- Sits in the outer end of a drone's arm tube. It stops the motor housing from turning on the tube or sliding off it.
- Tube: carbon, 24 mm outside, 22 mm bore. Datum: its end face and axis.
- Housing: two halves, which close round the tube from below and above and are screwed together. Two cheeks, 19.6 mm apart, stand beside the axis from 0.4 to 5.3 mm beyond the tube. Above, a rib 1.5 mm thick crosses 1.1 mm beyond the tube and reaches to 8.8 mm from the axis.
- Twist to hold: 1 N m.
- Four leads pass through the middle, sealed by a soft insert 13.2 mm across when free and 8 mm long.
- 12,000 a year, outdoors, with vibration.

A small keyed ring needed 12,000 times a year is a moulding, and glass-filled nylon holds its edges under vibration. The mould parts along the axis, with a pin from each end for the bore.

The plug goes 12 mm into the tube with 0.15 mm all round for adhesive, and two grooves hold more of it. At 1 N m the bond carries only about 0.2 MPa.

Outside, a head 5 mm long is flush with the tube, so the housing's halves close round both. Two flats 19.3 mm apart fit between the cheeks with 0.15 mm each side and take the twist. Next to the tube a neck 2.2 mm wide is cut to 8.5 mm from the axis; the housing's rib drops into it and cannot slide off.

The 12 mm bore squeezes the soft seal, and its mouth flares to 15 mm so the leads do not chafe.

The model, in CadQuery:

```python
"""Tube plug."""

import math
import cadquery as cq

DEEP_DRAFT = 0.6
TUBE_D, TUBE_BORE = 24, 22
HARNESS_BORE = 12
END_PLUG_L = 12
END_PLUG_HEAD = 5
END_PLUG_FLAT = 9.65
END_PLUG_NECK = (2.2, 8.5)
GLUE_GROOVES, GLUE_GROOVE = (-8.2, -3.8), (2, 2.5)  # in the tube's plug: where they lie, width and depth


def spun(profile):
    """Revolves (x, radius) corners about the x axis."""
    return cq.Workplane("XY").polyline(profile).close().revolve(360, (0, 0, 0), (1, 0, 0))


def slope(depth, angle=DEEP_DRAFT):
    return abs(depth) * math.tan(math.radians(angle))


def make_tube_plug():  # its flats key the motor mount to the tube, and its neck keeps the mount from sliding off
    (neck, depth), (wide, deep), r, bore = END_PLUG_NECK, GLUE_GROOVE, TUBE_BORE / 2 - 0.15, HARNESS_BORE / 2
    plug = spun([
        (-END_PLUG_L, 0), (-END_PLUG_L, r - 0.75), (1 - END_PLUG_L, r), (0, r),
        (0, TUBE_D / 2), (END_PLUG_HEAD, TUBE_D / 2), (END_PLUG_HEAD, 0),
    ])
    for x in GLUE_GROOVES:
        plug = plug.cut(spun([
            (x - wide / 2, r), (x - wide / 2 + 0.3, r - deep),
            (x + wide / 2 - 0.3, r - deep), (x + wide / 2, r),
        ]))

    flat = [(END_PLUG_FLAT - slope(z), z) for z in (-TUBE_D, 0, TUBE_D)]
    side = (
        cq.Workplane("YZ")
        .polyline([*flat, (TUBE_D, TUBE_D), (TUBE_D, -TUBE_D)])
        .close()
        .extrude(END_PLUG_HEAD)
    )
    plug = plug.cut(side).cut(side.mirror("XZ"))

    middle = (depth + TUBE_D) / 2
    slots = (
        cq.Workplane("XZ")
        .pushPoints([(neck / 2, middle), (neck / 2, -middle)])
        .rect(neck, TUBE_D - depth)
        .extrude(TUBE_D, both=True)
    )
    plug = plug.cut(slots)

    return plug.cut(spun([
        (-END_PLUG_L, 0), (-END_PLUG_L, bore + 1), (1 - END_PLUG_L, bore),
        (-2, bore - slope(END_PLUG_L - 3)), (END_PLUG_HEAD, 7.6), (END_PLUG_HEAD, 0),
    ]))


result = make_tube_plug()
```
